A portable kerosene heater stands on the lower half of its own fuel tank. This is that half. Heights are from the seam plane, positions from the tank's centre, x to the rear.

Requirements:
- Mate with an upper half whose opening is 710 × 250 mm with R35 corners. The two are seam welded.
- Fit inside the upper half's turned-down rim, 758.4 × 295.4 mm inside with R59.2 corners.
- Line up with a 5 mm hole in the upper flange at (368, 0).
- Hold at least 9.3 L of kerosene and reach no more than 62 mm below the seam.
- Carry the full heater, 29 kg, on rough concrete, with its centre of mass up to 250 mm above the floor. It must not tip sideways on a 10° slope.
- Keep the broad underside from rubbing on the floor.

Yearly number: 60,000.

Standing and holding fuel are both jobs for one drawn pan: 0.8 mm DC01, blanked, drawn and trimmed, then powder coated with the welded tank. Its floor has R15 edges and its corners are R35, which suits the draw.

Six round pads are pressed 2.4 mm out of the floor, at x = −225, −10 and 205 and y = ±80. Each has a flat about 36 mm across. Only these touch the ground, so the coat wears there and not over the whole underside. If only three pads touch, one stands alone on its side and takes half of the 285 N, about 143 N.

The pads' flats reach 98 mm to each side. With the centre of mass at 250 mm, the heater tips sideways at about 21°, twice the slope asked.

The flange stays flat, 755.2 × 292.2 mm. It lies inside the upper rim with 1.6 mm of play all round and gives the weld wheels a plain track.

CAD program (CadQuery, mm):

```python
"""Tank bottom, drawn upside down: z runs down from the seam, and the pads end at z = 58."""

from math import radians, tan
import cadquery as cq

TANK_T = 0.8
TANK_L, TANK_W, TANK_CORNER, TANK_EDGE, TANK_ROOT = 710, 250, 35, 15, 4
RIM_L = 760
RIM_W = 297
RIM_CORNER = 60
RIM_R = 2.4
SEAM_Z = 58  # height of the seam
NOSE_X, NOSE_SLOPE = -283, 9
EMBOSS, EMBOSS_SLOPE = 2.4, 30
RIM_HOLE_X, RIM_HOLE = 368, 5
FOOT_D, FEET = 44, [(x, y) for x in (-225, -10, 205) for y in (-80, 80)]
BOTTOM_H = SEAM_Z - EMBOSS


def pan(inset):
    """What lies under the tank half's skin, or under its inside; the seam is at z = 0."""
    height = BOTTOM_H - inset
    skirt = 10
    grow = inset * tan(radians(EMBOSS_SLOPE / 2))
    end = TANK_L / 2 - inset
    nose_z = height - (end + NOSE_X) * tan(radians(NOSE_SLOPE))
    body = (
        cq.Workplane("XZ")
        .polyline([(-end, 0), (end, 0), (end, height), (NOSE_X, height), (-end, nose_z)])
        .close()
        .extrude(TANK_W / 2 - inset, both=True)
        .edges("|Z")
        .fillet(TANK_CORNER - inset)
    )
    body = body.edges(cq.selectors.NearestToPointSelector((NOSE_X, 0, height))).fillet(40 - inset)
    body = (
        body.edges()
        .filter(
            lambda e: e.BoundingBox().zmin > height / 2
            and (abs(e.Center().y) > 1 or abs(e.Center().x) > TANK_L / 2 - 2)
        )
        .fillet(TANK_EDGE - inset)
    )

    rim_z = TANK_T - inset
    rim = (
        cq.Workplane("XY", origin=(0, 0, rim_z - 20))
        .box(RIM_L + skirt - 2 * inset, RIM_W + skirt - 2 * inset, 20, centered=(True, True, False))
        .edges("|Z")
        .fillet(RIM_CORNER - inset)
    )
    root = cq.selectors.BoxSelector(
        (-TANK_L / 2 - 1, -TANK_W / 2 - 1, rim_z - 0.1),
        (TANK_L / 2 + 1, TANK_W / 2 + 1, rim_z + 0.1),
    )
    body = body.union(rim).edges(root).fillet(TANK_ROOT + inset)

    r = FOOT_D / 2 - grow
    foot = cq.Solid.makeCone(r, r - EMBOSS / tan(radians(EMBOSS_SLOPE)), EMBOSS)
    feet = (
        cq.Workplane("XY", origin=(0, 0, height))
        .pushPoints(FEET)
        .eachpoint(lambda loc: foot.moved(loc))
    )
    return body.union(feet)


outline = (
    cq.Workplane("XY")
    .box(RIM_L - 2 * RIM_R, RIM_W - 2 * RIM_R, SEAM_Z, centered=(True, True, False))
    .edges("|Z")
    .fillet(RIM_CORNER - RIM_R)
)
rim_hole = cq.Workplane("XY").center(RIM_HOLE_X, 0).circle(RIM_HOLE / 2).extrude(SEAM_Z)

result = pan(0).cut(pan(TANK_T)).intersect(outline.cut(rim_hole))
```
